Two of these cross a helicopter's frame from side to side, one ahead of the other, and carry both spray tanks. Take the centre plane and the seat of the tank brackets as datums. The part hangs from M5 screws 29 mm each side of the centre, under an 81 mm wide plate whose underside is 2 mm above that seat. The brackets are held by M5 screws from below, at 60 and 82 mm each side. A bar that steadies each tank is screwed on with M5, 114 mm out and 53 mm below the seat. A full tank weighs 7 kg, centred 183 mm out. In a 3 g landing the rear part, which takes the larger share, carries 135 N a side there, and the bar pushes inward with 125 N. Anything used outdoors with chemicals must not corrode. Yearly number: 240.

The job is a beam with an arm hanging from each end, all in one plane. I mill it in one piece from aluminium plate, 10 mm thick, and anodise it.

The beam is 16 mm deep under the brackets. Its weakest section is at the screw hole 60 mm out, where the 5.5 mm hole leaves 4.5 mm of width. The moment there is 135 × 123 = 16.6 N m and the section modulus 4.5 × 16² / 6 = 192 mm³, which gives 86 MPa, about a third of yield.

The middle stands 2 mm higher than the ends, so that it meets the frame's plate while the brackets lie flat on their seats.

Each arm runs down and outward to a 5.5 mm cross hole for the bar. It is about 10 mm wide at its root, where the bar's push causes some 28 MPa. All vertical holes go right through, so long screws can be fitted from below.

The model, in CadQuery:

```python
"""Tank bearer. Runs across under the frame's plate, and carries the brackets and steadying bars of both tanks. X is to the right, Y up from the brackets' seat."""

import cadquery as cq

CLEAR = {2.5: 2.9, 3: 3.4, 4: 4.5, 5: 5.5, 8: 8.2}
FRAME_Y, PLATE = 38, 2.5
OUTER_Y = FRAME_Y + PLATE
KEEL_Z = 332
BEAM_SCREW_Y = 29
HANGER = 4
BELLY, BEARER, BEARER_DEPTH, HANGER_SCREWS_Y = 2, 10, 16, (60, 82)
REST_AT = (114, 275)
BEARER_TOP = KEEL_Z - HANGER
SIDES = (-1, 1)


def mirrored(half):
    """The corners of a whole outline from those of its +x half."""
    return [*half, *[(-c[0], *c[1:]) for c in half[::-1]]]


(x, y), step = (REST_AT[0], REST_AT[1] - BEARER_TOP), HANGER - BELLY
corners = mirrored([(OUTER_Y, step), (OUTER_Y + 6, 0, 5.2), (100, 0, 1), (x - 9, y + 14, 10), (x + 7, y, 5), (x - 2, y - 9, 5), (92, y + 8, 8), (92, -BEARER_DEPTH, 5.2)])

part = cq.Workplane("XY").polyline([c[:2] for c in corners]).close().extrude(BEARER / 2, both=True)
for corner in corners:
    if len(corner) > 2:
        at = (corner[0], corner[1], 0)
        part = part.edges("|Z").edges(cq.selectors.NearestToPointSelector(at)).fillet(corner[2])

rest_holes = (
    cq.Workplane("XY")
    .pushPoints([(side * x, y) for side in SIDES])
    .circle(CLEAR[5] / 2)
    .extrude(BEARER / 2, both=True)
)
screw_holes = (
    cq.Workplane("XZ", origin=(0, step, 0))
    .pushPoints([(side * across, 0) for side in SIDES for across in (BEAM_SCREW_Y, *HANGER_SCREWS_Y)])
    .circle(CLEAR[5] / 2)
    .extrude(BEARER_DEPTH + step)
)

result = part.cut(rest_holes).cut(screw_holes)
```
